Where the joining tube of a survey drone's removable wing panel ends, a rib must take the tube's end load and hand it to the panel's own spar and its foam shells: about 95 N upward on the tube in a 4 g pull-up. In the rib's plane, y aft and z up from the aircraft's datum, the 13.9 mm tube arrives square at y 225, z 192, and the 10 mm spar passes at y 206.6, z 196.7, slanting 9 degrees aft as it runs outboard. The shells leave about 30 mm of height at the thickest point. The lead of the elevon's servo, three 1.2 mm cores, also has to pass the rib, at about y 275, z 198. Each aircraft has two such ribs, 60 a year.

The 95 N presses the tube against the edge of its hole. On 3 mm plywood that is 95 / (13.9 x 3) = 2.3 MPa, which the wood takes without a bush, so a plain laser-cut rib will do.

The tube's hole is 14.05 mm, a close fit for epoxy. The spar crosses at a slant, and a round hole cut square to the sheet would bind on it, so I stretch that hole to 10.7 mm fore and aft and keep it 10.2 mm high. Between the two holes about 6.5 mm of wood remains. This is the short path by which the load passes from tube to spar.

The outline fills the space between the shells, so the rest of the load goes into them along the glued edge. Behind the tube, where little happens, a long slot saves weight and lets the servo's lead through. It leaves about 5 mm above and below at its aft end, and more toward the front.

The model, in CadQuery:

```python
"""Panel rib, drawn flat: x is the aircraft's y (aft), y is its z (up), both from the aircraft's datum, and the middle of the sheet lies at z = 0."""

import math
import cadquery as cq

SPAN = 2100
SEAM_X = 450  # the outer panels come off here
PART_Z = 184  # the body's chord plane, where its two shells meet
WALL = 3.5  # of the foam shells, which are routed from extruded polystyrene
PLY = 3
BODY_ROWS = [
    (0, -277, 347, 62, 70, 32, 76, 70, 30, 14),
    (12, -277, 347, 62, 70, 32, 76, 70, 30, 11),
    (30, -273, 347, 59, 70, 30, 75, 70, 30, 1),
    (55, -259, 347, 51, 72, 24, 72, 72, 28, 0),
    (70, -238, 347, 45, 75, 20, 68, 75, 25, 0),
    (85, -201, 347, 40, 80, 16, 59, 80, 20, 0),
    (100, -149, 347, 37, 85, 13, 46, 85, 14, 0),
    (115, -95, 348, 35, 92, 8, 33, 92, 8, 0),
    (135, -55, 349, 34, 100, 3, 23, 100, 3, 0),
    (165, -34, 354, 33, 110, 1.5, 18, 110, 1.5, 0),
    (250, 0, 383, 31, 138, 1.5, 17, 138, 1.5, 0),
    (350, 41, 418, 29, 168, 1.5, 16, 168, 1.5, 0),
    (SEAM_X, 81, 447, 28, 195, 1.5, 15, 195, 1.5, 0),
]
WINGLET_T = 10
TIP_X = SPAN / 2 - WINGLET_T
TIP_ROW = (TIP_X, 211, 458, 17, 285, 1.5, 9, 285, 1.5, 0)
TIP_NOSE_Z, TIP_TAIL_Z = 203, 219  # dihedral and washout
SPAR_D = 16
SPAR_Y = (126, 225)
SPAR_TOP = PART_Z + 16
SPAR_Z = SPAR_TOP - SPAR_D / 2
GLUE = 0.15  # play of a bonded tube
WING_TUBE_D, WING_TUBE_X = 13.9, (290, 640)  # slides in the main spar
PANEL_SPAR_D, PANEL_SPAR = 10, (cq.Vector(SEAM_X + 1, 176, 190), cq.Vector(TIP_X - 1, 272, 211))
PANEL_RIB_X = WING_TUBE_X[1] - PLY / 2
RAIL_X = 66
ELEVON_X, HINGE_Y = 645, (394, 402)  # the hinge's y at the elevon's root and at the tip
BOTH = (1, -1)


def ease(t):
    t = min(max(t, 0), 1)
    return t * t * (3 - 2 * t)


def interpolate(rows, x):
    """The row at x, on curves that pass through the given rows and never overshoot them."""
    rates = [[(v - u) / (b[0] - a[0]) for u, v in zip(a, b)] for a, b in zip(rows, rows[1:])]
    slopes = [rates[0], *([2 * p * q / (p + q) if p * q > 0 else 0 for p, q in zip(a, b)] for a, b in zip(rates, rates[1:])), rates[-1]]
    k = min(sum(x >= r[0] for r in rows[1:]), len(rows) - 2)
    h = rows[k + 1][0] - rows[k][0]
    t = (x - rows[k][0]) / h
    return [(1 + 2 * t) * (1 - t) ** 2 * a + t * (1 - t) ** 2 * h * p + t * t * (3 - 2 * t) * b + t * t * (t - 1) * h * q for a, b, p, q in zip(rows[k], rows[k + 1], slopes[k], slopes[k + 1])]


def row_at(x):
    return interpolate(BODY_ROWS if abs(x) <= SEAM_X else [BODY_ROWS[-1], TIP_ROW], abs(x))


def chord_z(x, y):
    out, (_, nose, tail, *_) = max(abs(x) - SEAM_X, 0) / (TIP_X - SEAM_X), row_at(x)
    return PART_Z + out * (TIP_NOSE_Z - PART_Z + (TIP_TAIL_Z - TIP_NOSE_Z) * (y - nose) / (tail - nose))


def nose_curve(y, nose, peak):
    return math.sqrt(max(1 - (max(peak - y, 0) / (peak - nose)) ** 2.2, 0))


def depth(x, y, side):
    """How far the reflexed section stands from its chord, above (side 1) or below (-1)."""
    _, nose, tail, top, crest, tail_top, bottom, keel, tail_bottom, ridge = row_at(x)
    full, peak, end = (top, crest, tail_top) if side > 0 else (bottom, keel, tail_bottom)
    if y < peak:
        return full * nose_curve(y, nose, peak)
    t = (y - peak) / (tail - peak)
    return end + (full - end) * (1 - 2.1 * t**2 + 1.1 * t**3) + ridge * t**4 if side > 0 else end + (full - end) * (1 - t**2.2)


def hinge_y(x):
    return HINGE_Y[0] + (HINGE_Y[1] - HINGE_Y[0]) * (abs(x) - ELEVON_X) / (TIP_X - ELEVON_X)


def room_span(x):
    """The station whose section the room follows (further out where the body's flank is steep), and the room's front and back."""
    station = abs(x) + WALL * ease(abs(x) / 40) * ease((300 - abs(x)) / 100)
    _, nose, tail, *_ = row_at(station)
    return station, nose + 8, hinge_y(x) - 10 if abs(x) >= SEAM_X else tail + 2


def room_z(x, y, side):
    """The inside of a shell. It runs out through the chord and leaves a land to glue along both edges; between the rails it is open to the firewall."""
    station, front, back = room_span(x)
    lips = (depth(station, front, side) - WALL + 2) * math.exp((front - y) / 10)
    lips += max(depth(station, back, side) - WALL + 2, 0) * math.exp((y - back) / 14) * ease((abs(x) - RAIL_X) / 22)
    return chord_z(x, y) + side * (depth(station, y, side) - WALL - lips)


def spread(front, back, count):
    """Places from front to back that crowd toward both ends."""
    return [front + (back - front) * (1 - math.cos(math.pi * (0.04 + 0.86 * k / count)) - (1 - math.cos(0.04 * math.pi))) / (math.cos(0.04 * math.pi) - math.cos(0.9 * math.pi)) for k in range(count + 1)]


def band(top, bottom):
    """The outline between two curves."""
    return (
        cq.Workplane("XY")
        .spline(top, parameters=list(range(len(top))))
        .lineTo(*bottom[-1])
        .spline(bottom[-2::-1], includeCurrent=True, parameters=list(range(len(bottom))))
        .close()
    )


def rib_span(x):
    """From where to where the room is high enough for a rib."""
    _, front, back = room_span(x)
    ys = [y for y in range(round(front), round(back)) if room_z(x, y, 1) - room_z(x, y, -1) > 6]
    return ys[0], ys[-1]


def rib_outline(x):
    return band(*([(y, room_z(x, y, side)) for y in spread(*rib_span(x), 20)] for side in BOTH))


def panel_spar_at(x):
    a, b = PANEL_SPAR
    p = a + (b - a) * ((x - a.x) / (b.x - a.x))
    return p.y, p.z


SLANTED_HOLE = (PANEL_SPAR_D + 0.7, PANEL_SPAR_D + 0.2)  # the panel's spar passes the ribs at 9 degrees


def lightening(x, ys, web=4.5):
    """The middle and the size of a slot between ys that leaves a web above and below."""
    top, bottom = min(room_z(x, y, 1) for y in ys) - web, max(room_z(x, y, -1) for y in ys) + web
    return (sum(ys) / 2, (top + bottom) / 2), (ys[1] - ys[0], round(top - bottom))


slot_middle, slot_size = lightening(PANEL_RIB_X, (246, 305))

result = (
    rib_outline(PANEL_RIB_X)
    .moveTo(SPAR_Y[1], SPAR_Z)
    .circle((WING_TUBE_D + GLUE) / 2)
    .moveTo(*panel_spar_at(PANEL_RIB_X))
    .slot2D(*SLANTED_HOLE)
    .moveTo(*slot_middle)
    .slot2D(*slot_size)
    .extrude(PLY / 2, both=True)
)
```
